This is the floor of a delivery vehicle's battery bay. The battery is pushed in from the side, across the vehicle. Datum: the bay's middle, x forward, y left, z 0 on top of the frame.

- Frame: two steel rails along x, from y 13 to 53 on each side, with their tops at z 0. Walls close the bay fore and aft, with their inner faces at x ±135 and their feet at z 0. The floor is welded to the rails and to both walls, and its seams with the walls are watertight.
- Battery: 220 (x) × 560 (y), 28 kg, with M8 threads in its base at x ±85, y ±250. Shocks of 3 g.
- A hatch on each side seals against a flat face at y ±402. It is held there by an M6 screw at x 0 and M5 screws at x ±120, all at z −20.
- Nothing below z −40.
- Water that gets in must leave through two bought valves for 12 mm holes.
- Salt spray from below. 20 a year.

The floor lies in road spray, and a 28 kg battery slides over it, which would scrape through paint. I therefore use bare 304 sheet, 2 mm thick, laser-cut and folded.

The flat part fills the 270 mm between the walls. Even without help from the rails, 3 g gives 824 N; 824 × 270 / 8 = 28 Nm over a 560 mm strip, which is 74 MPa.

Both ends fold down, so the top stays clear for the battery. The flanges' outer faces stand at y ±402 for the hatches' seals, and their edges end at z −38, within the limit. They also stiffen the ends. Holes at z −20 take pressed-in nuts, 8.7 mm for M6 and 6.4 mm for M5, because 2 mm of sheet is too thin for threads. The nuts must be the hardened kind for stainless sheet, as ordinary ones are too soft to bite into 304.

Four 9 mm holes pass the battery's screws from below. The drains sit at y ±350, outside the battery's ends at ±280, where it can't cover them.

CAD program (FreeCAD, mm):

```python
"""Battery tray."""

import math
import FreeCAD as App
import Part
from FreeCAD import Vector

HALF_WIDTH = 405
SIDES = (-1, 1)  # right, left
CLEAR = {3: 3.4, 4: 4.5, 5: 5.5, 6: 6.6, 8: 9, 10: 11, 12: 13}  # ISO 273 clearance holes
CLINCH_HOLE = {4: 5.4, 5: 6.4, 6: 8.7, 10: 14}


def grid(width, height, x=0, y=0):
    return [(x + i * width / 2, y + j * height / 2) for i in SIDES for j in SIDES]


def pins(points, diameter, length, axis):
    return [Part.makeCylinder(diameter / 2, length, Vector(*p), axis) for p in points]


def bend(side, radius):
    """A quarter arc in the tray's section, from the floor down to the flange."""
    s = radius * math.sqrt(0.5)
    return Part.Arc(
        Vector(-half, side * reach, radius - t),
        Vector(-half, side * (reach + s), s - t),
        Vector(-half, side * (reach + radius), -t),
    ).toShape()


def flange(side):
    """The section's edges round one flange, from the floor's top to its underside."""
    inner, outer = side * (BAY_Y - t), side * BAY_Y
    return [
        bend(side, 2 * t),
        Part.makeLine(Vector(-half, outer, -t), Vector(-half, outer, bottom)),
        Part.makeLine(Vector(-half, outer, bottom), Vector(-half, inner, bottom)),
        Part.makeLine(Vector(-half, inner, bottom), Vector(-half, inner, -t)),
        bend(side, t),
    ]


SKIN = 3
STRAP_BOTTOM = 112
STRAP_SCREW_Z = 130
HATCH_SILL_SCREWS = [(side * 120, STRAP_SCREW_Z) for side in SIDES]
DRAINS, DRAIN_D = [(0, side * 350) for side in SIDES], 12
TUBE = 40
KEEL_Z = 130
BAY_HALF = 137
BAY_Y = HALF_WIDTH - SKIN
BAY_FLOOR = KEEL_Z + TUBE / 2
BAY_T = 2
BATTERY_SCREWS = grid(170, 500)

t, half, reach = BAY_T, BAY_HALF - BAY_T, BAY_Y - 2 * BAY_T
bottom = STRAP_BOTTOM - BAY_FLOOR

# floor and both flanges in one bent section, inner radius t
top_line = Part.makeLine(Vector(-half, -reach, t), Vector(-half, reach, t))
under_line = Part.makeLine(Vector(-half, reach, 0), Vector(-half, -reach, 0))
edges = [top_line] + flange(1) + [under_line] + flange(-1)[::-1]
section = Part.Face(Part.Wire(edges))
tray = section.extrude(Vector(2 * half, 0, 0))

battery_holes = [(x, y, -1) for x, y in BATTERY_SCREWS]
drain_holes = [(x, y, -1) for x, y in DRAINS]
strap_holes = [(0, -BAY_Y - 1, STRAP_SCREW_Z - BAY_FLOOR)]
sill_holes = [(x, -BAY_Y - 1, z - BAY_FLOOR) for x, z in HATCH_SILL_SCREWS]

holes = pins(battery_holes, CLEAR[8], t + 2, Vector(0, 0, 1))
holes += pins(drain_holes, DRAIN_D, t + 2, Vector(0, 0, 1))
holes += pins(strap_holes, CLINCH_HOLE[6], 2 * BAY_Y + 2, Vector(0, 1, 0))
holes += pins(sill_holes, CLINCH_HOLE[5], 2 * BAY_Y + 2, Vector(0, 1, 0))

result = tray.cut(holes)
Part.show(result)
```
